- Sunk seat for a screw that holds a plastic cover at its rounded corner. Four per robot, 1600 a year.
- Cover: 3 mm ABS, inside radius 145 mm about an upright axis, with an upright slot 20 x 32. The seat fits behind the slot.
- A steel bracket stands 7 mm behind the cover's inside.
- On the bracket sits a steel sleeve, 7 across and 3 long, then a 15 mm washer and an M5 button screw. The screw clamps the sleeve, not the plastic.
- The cover must be able to shift 1.5 mm each way as it warms and to take up errors.
- The seat should look like a clean, dark recess from outside.

At 1600 a year a piece this small pays for its own mould, which gives a crisp recess. ABS is chosen because it bonds well to a cover of the same plastic.

The recess is 4.5 mm deep with a 2.5 mm floor, which fills the 7 mm to the bracket. The floor is half a millimetre thinner than the sleeve, so the washer holds the cover without pinching it. Its 10 mm hole leaves the 7 mm sleeve 1.5 of play all round, and the 15 mm washer still covers the hole at the end of that play.

A flange 7 mm wide surrounds the recess for the adhesive. Its face is curved to the cover's 145 mm radius: a flat one would touch only at its sides and stand off by 1 mm in the middle. Walls have 3 degrees of draft.

The model, in FreeCAD:

```python
"""Corner screw well: z = 0 is the middle of its curved face, z points to the bracket and y is upright."""

import math
import FreeCAD as App
import Part
from FreeCAD import Vector

BODY_R = 150
HEM_Z = 44
COVER_DRAFT = 2.5  # the walls lean in to leave the forming tool
COVER_T = 3
LEAN = math.tan(math.radians(COVER_DRAFT))
SLOT_Z = 87
SLOT_W = 20
SLOT_H = 32
WELL_DEPTH, WELL_T, WELL_FLANGE, WELL_FLANGE_T, WELL_DRAFT, WELL_FLOOR_R = 4.5, 2.5, 7, 3, 3, 0.6  # the screws lie in wells behind the slots
FIXING_HOLE = 10


def slot_outline(grow=0, z=0):
    r = SLOT_W / 2 + grow
    y = (SLOT_H - SLOT_W) / 2
    return Part.Wire([
        Part.Arc(Vector(r, y, z), Vector(0, y + r, z), Vector(-r, y, z)).toShape(),
        Part.LineSegment(Vector(-r, y, z), Vector(-r, -y, z)).toShape(),
        Part.Arc(Vector(-r, -y, z), Vector(0, -y - r, z), Vector(r, -y, z)).toShape(),
        Part.LineSegment(Vector(r, -y, z), Vector(r, y, z)).toShape(),
    ])


def well_form(grow):
    height = WELL_DEPTH + grow
    inset = height * math.tan(math.radians(WELL_DRAFT))
    form = Part.makeLoft([slot_outline(grow), slot_outline(grow - inset, height)], True, True)
    top_edges = [e for e in form.Edges if e.CenterOfMass.z > height - 0.01]
    return form.makeFillet(WELL_FLOOR_R + grow, top_edges)


def make_screw_well():  # its flange is bonded to the cover's inside
    well = Part.Face(slot_outline(WELL_FLANGE)).extrude(Vector(0, 0, WELL_FLANGE_T))
    well = well.fuse(well_form(WELL_T)).removeSplitter()
    well = well.cut(well_form(0))
    return well.cut(Part.makeCylinder(FIXING_HOLE / 2, 2 * (WELL_DEPTH + WELL_T)))


radius = BODY_R - COVER_T - (SLOT_Z - HEM_Z) * LEAN
body = Part.makeCylinder(radius, 2 * SLOT_H, Vector(0, -SLOT_H, radius), Vector(0, 1, 0))
well = make_screw_well().common(body).removeSplitter()

result = well
Part.show(result)
```
